This plate carries an electric actuator's motor, gears and board. Positions are (across, up) in mm from the screw's axis, seen from the motor; depths run back from the motor's face, flush with the housing's seat.

- Housing: M4 at (±12, ±24); 4 mm dowels at (±30, -13), shared with the cover.
- Motor: 18 mm spigot at (2.9, 68.1), M4 at (-15.3, 76.6) and (21, 59.7).
- Screw: 28 mm bearing, 6 to 14 deep, and 54 mm gear, 15 deep; both creep 1.8 mm forward with wear.
- Hand shaft: 10 mm bush at (-14, 54), 1 to 7 deep; 33.6 mm gear, 7.5 deep.
- Idler: 8 mm pin at (10.4, 43.8); gear 15 deep, 1 kN at 19.
- Potentiometer bracket: M4 at (-25, 77) and (-11, 85), 38.5 deep.
- Board: underside 100.5 up, M3 at ±13.5, 4 deep.
- Leads: tied at (-22.5, 32), to 30 deep.

20,000 a year, -40 to +85 °C.

Motor, gears and screw must keep their distances, and 20,000 plates a year justify a die. I cast the plate in zinc, then machine its bores, threads and board seat.

The web is 3.5 mm thick, with a 2.5 mm high rib near each side. Bosses reach back from it to the bearings. The idler's boss gives the pin a 7.97 mm press bore, 14.7 mm long. In the web alone, 1 kN at a lever of 17.25 mm would press 6 x 17,250 / (8 x 3.5²) + 1000 / (8 x 3.5) = 1090 MPa into the zinc.

The 28 mm bore has no shoulder, so the bearing can slide forward with wear. Its boss stops 1.8 mm short of the gear for the same reason.

The dowels pass right through, so one pair aligns housing and cover with the plate. Two posts, 7.5 mm at the tip with 0.6° of draft, carry the bracket. A 5 mm post holds the leads, and two ears take the board.

The part in FreeCAD (millimetres):

```python
"""Gear plate, with X across, Y up and Z forward along the screw's axis. The motor's face is at Z = 21, so a depth d lies at Z = 21 - d."""

import FreeCAD as App
import Part
from FreeCAD import Vector
from math import acos, atan2, cos, degrees, dist, radians, sin, tan

CENTRE, COARSE = (0, 0), {3: 0.5, 4: 0.7, 5: 0.8}


def polar(r, angle, start=CENTRE):
    return start[0] + r * cos(radians(angle)), start[1] + r * sin(radians(angle))


def heading(a, b):
    return degrees(atan2(b[1] - a[1], b[0] - a[0]))


def both(*places):
    return [(side * y, h) for y, h in places for side in (-1, 1)]


DRAFT = 1
LEAST_DRAFT = 0.6
OVERRIDE = (-14, 54)
POST_THREAD = 11.5
M3_THREAD = 7.5
DISC = 1.5
END_PLAY = 0.3
X_PLATE = 21
PLATE_WEB = 3.5
X_LAY_BUSH = 14
X_BRACKET = -17.5
PLATE_SCREWS, DOWELS, DOWEL_D, POSTS = both((12, -24), (12, 24)), both((30, -13)), 4, [(-25, 77), (-11, 85)]
BEARING_D = 28
LAY_BUSH = (6, 10, 6)
MOTOR_SPIGOT = 18
MOTOR_HOLES = [polar(20, angle) for angle in (155, 335)]  # the screws' heads stand outside the hand shaft's gear
BOARD_AT = 100.5
X_BOARD = -14
BOARD_SCREWS, X_BOARD_SCREW = (-13.5, 13.5), 17
TIE_POST = (-22.5, 32)
TIE_POST_D = 5
MOTOR_PINION, LAY_WHEEL, LAY_PINION, IDLER_GEAR, OUTPUT_GEAR = (0.8, 15), (0.8, 40), (1, 15), (1, 38), (1, 52)
X_OUTPUT = -2
FACE = 8
IDLER_PIN = 8


def centres(a, b):
    return a[0] * (a[1] + b[1]) / 2


MOTOR = polar(centres(MOTOR_PINION, LAY_WHEEL), 40, OVERRIDE)
MOTOR_SCREWS = [(MOTOR[0] + y, MOTOR[1] + h) for y, h in MOTOR_HOLES]
SPAN, NEAR, FAR = dist(CENTRE, OVERRIDE), centres(IDLER_GEAR, OUTPUT_GEAR), centres(IDLER_GEAR, LAY_PINION)
IDLER = polar(NEAR, heading(CENTRE, OVERRIDE) - degrees(acos((SPAN**2 + NEAR**2 - FAR**2) / (2 * SPAN * NEAR))))


def rod(d, z0, z1, places=(CENTRE,)):
    return [Part.makeCylinder(d / 2, z1 - z0, Vector(*place, z0)) for place in places]


def post(d, z0, z1, places=(CENTRE,), draft=DRAFT):
    """A cone that is d across at z0 and grows by its draft toward z1."""
    height = abs(z1 - z0)
    return [Part.makeCone(d / 2, d / 2 + height * tan(radians(draft)), height, Vector(*place, z0), Vector(0, 0, z1 - z0))
            for place in places]


def blind(d, depth, mouths, direction):
    """Tapped or reamed holes, each over a deeper drilled one."""
    drill, more = (d - COARSE[d], 2) if d in COARSE else (round(d) - 0.2, 0.6)
    return [Part.makeCylinder(size / 2, length, mouth, direction)
            for mouth in mouths for size, length in ((d, depth), (drill, depth + more))]


def rectangle(y, h, width, height):
    return [(y, h), (y + width, h), (y + width, h + height), (y, h + height)]


def rounded_wire(points, radius, z, inset=0):
    """A counterclockwise outline with rounded corners, moved inward by inset."""
    up = Vector(0, 0, 1)
    corners = [Vector(*point, z) for point in points]
    arcs = []
    for before, corner, after in zip(corners[-1:] + corners[:-1], corners, corners[1:] + corners[:1]):
        u, v = (corner - before).normalize(), (after - corner).normalize()
        m, n = up.cross(u), up.cross(v)
        middle = (m + n).normalize()
        half = u.getAngle(v) / 2
        reach = radius * tan(half)
        turn = 1 if u.cross(v).z > 0 else -1
        sagitta = turn * radius * (1 / cos(half) - 1)
        arcs.append((corner - u * reach + m * inset, corner + middle * (sagitta + inset), corner + v * reach + n * inset))
    edges = []
    for arc, following in zip(arcs, arcs[1:] + arcs[:1]):
        edges.append(Part.Arc(*arc).toShape())
        edges.append(Part.LineSegment(arc[2], following[0]).toShape())
    return Part.Wire(edges)


def tapered(points, radius, z0, z1, draft):
    """A rounded outline at z0 that shrinks by its draft toward z1."""
    inset = abs(z1 - z0) * tan(radians(draft))
    return Part.makeLoft([rounded_wire(points, radius, z0), rounded_wire(points, radius, z1, inset)], True, True)


X_WEB, X_IDLER_BOSS, EAR = X_PLATE - PLATE_WEB, X_OUTPUT + FACE + 0.3, 8
PLATE_OUTLINE = [(17, -29), (34, -17), (34, -9), (26, -2), (26, 56), (29, 61), (29, 75), (16, 94), (-16, 94), (-31, 81), (-31, 62),
                 (-26, 56), (-26, -2), (-34, -9), (-34, -17), (-17, -29)]


def plate_casting():
    web = tapered(PLATE_OUTLINE, 3, X_PLATE, X_WEB, 2)
    ears = [tapered(rectangle(y - 3.5, BOARD_AT + 0.4 - 13, 7, 13), 0.6, X_PLATE, X_PLATE - EAR, DRAFT) for y in BOARD_SCREWS]
    beyond_board = Part.makeBox(100, 10, 100, Vector(-50, BOARD_AT, -50))
    ears = [ear.cut(beyond_board) for ear in ears]
    bosses = post(BEARING_D + 6, X_OUTPUT + FACE + END_PLAY + DISC, X_WEB)  # clear of the screw's gear until it has crept its 1.8 mm
    bosses += post(LAY_BUSH[1] + 6, X_LAY_BUSH, X_WEB, [OVERRIDE], draft=2)
    bosses += post(IDLER_PIN + 6, X_IDLER_BOSS, X_WEB, [IDLER])
    ribs = [tapered(rectangle(y - 1.2, h - 29, 2.4, 58), 1, X_WEB, X_WEB - 2.5, 3) for y, h in both((24.3, 24))]
    bosses += post(DOWEL_D + 3, X_PLATE - EAR, X_WEB, DOWELS)
    bosses += post(7.5, X_BRACKET, X_WEB, POSTS, draft=LEAST_DRAFT)
    bosses += post(TIE_POST_D, X_BOARD, X_WEB, [TIE_POST], draft=LEAST_DRAFT)  # it carries the leads past the gears
    casting = web.multiFuse(ears + bosses + ribs).removeSplitter()
    return casting.cut(post(4.5, X_PLATE, X_WEB, PLATE_SCREWS + MOTOR_SCREWS, 3))


PLATE_BORES = [(BEARING_D, [CENTRE]), (MOTOR_SPIGOT, [MOTOR]), (LAY_BUSH[1], [OVERRIDE]), (IDLER_PIN - 0.03, [IDLER]), (DOWEL_D, DOWELS)]

part = plate_casting()
for d, places in PLATE_BORES:
    part = part.cut(rod(d, 0, X_PLATE, places))
part = part.cut(blind(4, POST_THREAD, [Vector(*place, X_BRACKET) for place in POSTS], Vector(0, 0, 1)))
part = part.cut(blind(3, M3_THREAD, [Vector(y, BOARD_AT, X_BOARD_SCREW) for y in BOARD_SCREWS], Vector(0, -1, 0)))

result = part.removeSplitter()
Part.show(result)
```
